A battery pack lies in a perforated metal tray on a rover that shakes over clods. Something must lie between the two, so that the pack neither rattles nor chafes through its sleeve.

- Pack: 135 x 46 x 24 mm, 0.35 kg, with rounded long sides and a flat underside 22 mm wide.
- Tray floor: 142 mm long inside, with 4 mm holes at 10 mm pitch.
- Two straps pull the pack down. Their slots lie on both sides of the pack's centreline and start 18.2 mm from it.
- The pack's top may stand 28 mm above the floor at most.
- Damp and dust.
- 1,000 a year.

Thin foam takes up the small unevenness of the floor and grips the sleeve once the straps are tight. It is cut from sheet with a steel-rule die, a cheap tool for a plain rectangle.

The pad is as long as the pack, 135 mm, so no hole edge touches the sleeve along its flat underside. Its width of 34 mm covers that flat with 6 mm to spare on each side, yet stays 1.2 mm clear of the strap slots. At 1 mm thick it puts the pack's top 25 mm above the floor, less what the straps squeeze out. The corners are rounded to 3 mm, so that they lift less easily.

The part in build123d (millimetres):

```python
"""Battery pad."""

from build123d import *

PACK_L = 135
PAD_W, PAD_T, PAD_CORNER = 34, 1, 3


def discs(holes, plane=Plane.XY, less=0):
    """A sketch of the holes, their second coordinate counted from less."""
    return Sketch([plane * Pos(x, y - less) * Face(Wire.make_circle(d / 2)) for x, y, d in holes])


x0 = -PACK_L / 2
x1 = PACK_L / 2
y0 = -PAD_W / 2
y1 = PAD_W / 2
thickness = PAD_T
holes = ()
corner = PAD_CORNER

with BuildPart() as part:
    with BuildSketch() as blank:
        with Locations((x0, y0)):
            Rectangle(x1 - x0, y1 - y0, align=Align.MIN)
        if corner:
            fillet(blank.vertices(), corner)
    extrude(amount=thickness)
    if holes:
        extrude(discs(holes), amount=thickness, mode=Mode.SUBTRACT)

result = part.part
```
